The upper arm of an underwater manipulator is a pair of these, 50 mm apart, with the joints and cylinders between them.

Pins, all 14 mm, measured from the shoulder pin with x toward the elbow:
- shoulder (0, 0);
- elbow (242, 0);
- base of the swing cylinder (185, 0);
- base of the elbow cylinder (49, 99).

Loads:
- each cylinder pushes with up to 3140 N when its relief valve opens, shared by the pair;
- a 10 kg load in the jaw bends the arm across the pair's faces with 52 N m at the shoulder.

The pair works in sea water and sand without grease, and hoses rub along the edges. Weight has to be floated. 60 a year.

HDPE doesn't corrode, slides along the joints between the plates without grease and is slightly lighter than sea water, so the arm needs no foam for it. The price is low strength, so I use 20 mm sheet. A cylinder puts 1570 N on each plate's hole: 1570 / (14 × 20) = 5.6 MPa, against a yield of about 25.

Across their faces the two plates work as a pair, 70 mm apart from middle to middle. The 52 N m becomes 740 N of push in one and pull in the other, which is little for sections this wide.

The outline is a triangle round the four pins, because the elbow cylinder's base lies 99 mm off the arm's line. At least 15 mm of plate surround that hole. Routing needs no tool of its own. The edges are rounded to 3 mm on both faces, which spares the hoses and makes one shape fit either side.

CAD program (CadQuery, mm):

```python
"""Arm plate."""

import cadquery as cq

ARM_T = 20
PIN_D = 14
UPPER_L = 242
SWING_BASE, ELBOW_BASE = (185, 0), (49, 99)
ARM_PINS = [(0, 0), ELBOW_BASE, SWING_BASE, (UPPER_L, 0)]
ARM_PLATE = [(-27, -24, 26), (200, -46, 90), (UPPER_L + 25, -26, 26), (UPPER_L + 22, 18, 24), (36, 130, 20), (-24, 22, 40)]


def make_arm_plate():
    plate = cq.Workplane("XY").polyline([(x, y) for x, y, _ in ARM_PLATE]).close().extrude(ARM_T)
    # the third number of each point rounds that corner
    for x, y, radius in ARM_PLATE:
        plate = plate.edges(cq.selectors.NearestToPointSelector((x, y, ARM_T / 2))).fillet(radius)
    return (
        plate.faces("|Z").edges().fillet(3)
        .faces(">Z").workplane(origin=(0, 0, 0))
        .pushPoints(ARM_PINS).hole(PIN_D)
    )


result = make_arm_plate()
```
